Enamelled wires at mains voltage, up to 400 V, lie in the slots of a steel motor core and must be kept off the iron. Measured from the core's axis, a slot has a round root of 1.6 mm radius centred at 35 mm. Its sides each open 7.5° from the slot's centre line, up to tooth tips at 49 mm. The core is 40 mm long with sharp stamped edges at both ends, where the wires turn. A separate wedge closes the slot's mouth from inside this part. Each slot must still take 175 wires of 0.45 mm in its 75 mm². The copper reaches about 130 °C, and the wound core is varnished. With 24 slots in a motor, 480,000 are used a year.

Aramid paper stands the heat and takes up varnish. The liner is die-cut as a plain rectangle and folded hot into a U that follows the slot's root and sides, so one simple blank does the job.

At 0.25 mm thick it takes about 8 mm² of the slot's 75, and the wires still fit. Its legs run right up to the tooth tips at 49 mm, which leaves no bare flank and gives the wedge a full side to lap.

It is 46 mm long, so 3 mm stands out at each end of the core. That keeps the wires off the stamped edges as they turn into the coil ends.

CAD program (CadQuery, mm):

```python
"""Slot liner. Its legs reach the tooth tips."""

from math import cos, radians, sin
import cadquery as cq

CORE_Z = 56
CORE_L = 40
SLOTS = 24
SLOT_ROOT = 35
SLOT_R = 1.6
SLOT_TOP = 49
LINER_T, LINER_OUT = 0.25, 3


def polar(r, angle):
    return r * cos(radians(angle)), r * sin(radians(angle))


def slot_shape(inset, top):
    """A stator slot between parallel teeth, less inset, from its round root out to x = top."""
    half, r = 180 / SLOTS, SLOT_R - inset
    x, y = polar(r, 90 + half)
    wide = y + (top - SLOT_ROOT - x) * sin(radians(half)) / cos(radians(half))
    return (
        cq.Workplane("XY", origin=(0, 0, CORE_Z - LINER_OUT))
        .moveTo(SLOT_ROOT + x, y)
        .lineTo(top, wide)
        .lineTo(top, -wide)
        .lineTo(SLOT_ROOT + x, -y)
        .threePointArc((SLOT_ROOT - r, 0), (SLOT_ROOT + x, y))
        .close()
        .extrude(CORE_L + 2 * LINER_OUT)
    )


outside, inside = slot_shape(0, SLOT_TOP), slot_shape(LINER_T, SLOT_TOP + 1)
liner = outside.cut(inside)

result = liner
```
